Needed: the shaft of a drone motor that turns clockwise seen from above, at up to 7,800 rpm. It joins the rotor's bell to two bearings and holds the propeller, which must not work loose. z = 0 is the lower bearing's underside.

- Bearings: 4 mm bore, at z = 0 to 4 and 13.5 to 17.5. The shaft slides through both in assembly.
- Under the lower one: a 0.5 mm washer and a DIN 6799 3.2 circlip, 0.6 mm thick. They carry 7.1 N of lift.
- Over the upper one: a bowed spring washer, 0.4 mm high when loaded.
- Bell: 6.5 H6 bore from z = 19.8 to 24, put on from above.
- Propeller: its hub sits on the bell at z = 24. Its M6 x 1 left-hand nut is threaded from 26 to 34.5 and is drilled to 36.
- Torque up to 0.15 N m.
- 15,000 a year.

Drag turns a clockwise propeller anticlockwise on its stud. A left-hand M6 thread therefore tightens in flight and needs no locking part.

I turn the shaft from stainless steel 420 and grind the journal to 3.99 mm, so that it slides through the bearings and no assembly force passes through the balls. The circlip's groove is 0.65 mm wide, and its lower flank takes the lift. A 5.4 mm shoulder at 17.9 mm presses on the spring washer.

The bell's seat is 6.53 mm, a 0.03 mm press. A 7.8 mm collar under it holds the bell against the pull of the tightening propeller. The seat ends 0.2 mm below the bell's top, so the hub bears on the bell and not on the shaft.

A 4.6 mm relief, 2 mm long, gives the threading tool its run-out. The thread ends at 33 mm, about 7 mm into the nut.

The model, in build123d:

```python
"""Left hand shaft. Both hands have one shape; only the stud's thread differs."""

from build123d import *

MOTOR_H = 24
BEARING_BORE = 4
TUBE_H = 17.5
ROOF_Z = 19.8
BELL_BORE = 6.5
PRESS = 0.03
LEAD_IN = 0.3
JOURNAL_PLAY = 0.01                 # the inner rings slide on the shaft under the spring washer
JOURNAL_D, SHAFT_END, SHOULDER_D, COLLAR_D, COLLAR_T = BEARING_BORE - JOURNAL_PLAY, -2.5, 5.4, 7.8, 1.2
SPRING_GAP = 0.4
SHOULDER_Z = TUBE_H + SPRING_GAP
STUD_D = 6
STUD_TOP = 33
RELIEF_D = 4.6
RELIEF_L = 2
STUD_LEAD, SEAT_SHORT = 0.7, 0.2    # the bell's seat stops short, so that the hub bears on the bell
WASHER_T = 0.5
CLIP_GROOVE = 3.2
CLIP_T = 0.6
CLIP_PLAY = 0.05
CLIP_Z = -WASHER_T - CLIP_T         # the groove's flank that carries the thrust


def rounded(corners, radii):
    """A polygon with a radius for all corners, or one for each."""
    radii = radii if isinstance(radii, (list, tuple)) else [radii] * len(corners)
    with BuildSketch(mode=Mode.PRIVATE) as sketch:
        with BuildLine():
            Polyline(*corners, close=True)
        make_face()
        for corner, radius in zip(corners, radii):
            if radius:
                fillet(sketch.vertices().sort_by_distance((*corner, 0))[0], radius)
    face = sketch.face()
    return face if face.normal_at().Z > 0 else -face


def revolved(profile):
    """A turned body about z from its (radius, height) corners."""
    with BuildPart(mode=Mode.PRIVATE) as part:
        with BuildSketch(Plane.XZ):
            add(rounded(profile, 0))
        revolve(axis=Axis.Z)
    return part.part


j, seat, stud, groove, lead = JOURNAL_D / 2, (BELL_BORE + PRESS) / 2, STUD_D / 2, CLIP_GROOVE / 2, LEAD_IN
flank, neck = CLIP_Z + CLIP_T + CLIP_PLAY, MOTOR_H - SEAT_SHORT
with BuildPart() as shaft:
    add(revolved([(0, SHAFT_END), (j - lead, SHAFT_END), (j, SHAFT_END + lead), (j, CLIP_Z), (groove, CLIP_Z), (groove, flank), (j, flank), (j, SHOULDER_Z),
                  (SHOULDER_D / 2, SHOULDER_Z), (SHOULDER_D / 2, ROOF_Z - COLLAR_T), (COLLAR_D / 2, ROOF_Z - COLLAR_T), (COLLAR_D / 2, ROOF_Z), (seat, ROOF_Z),
                  (seat, neck - lead), (seat - lead, neck), (RELIEF_D / 2, neck), (RELIEF_D / 2, neck + RELIEF_L), (stud, neck + RELIEF_L),
                  (stud, STUD_TOP - STUD_LEAD), (stud - STUD_LEAD, STUD_TOP), (0, STUD_TOP)]))

result = shaft.part
```
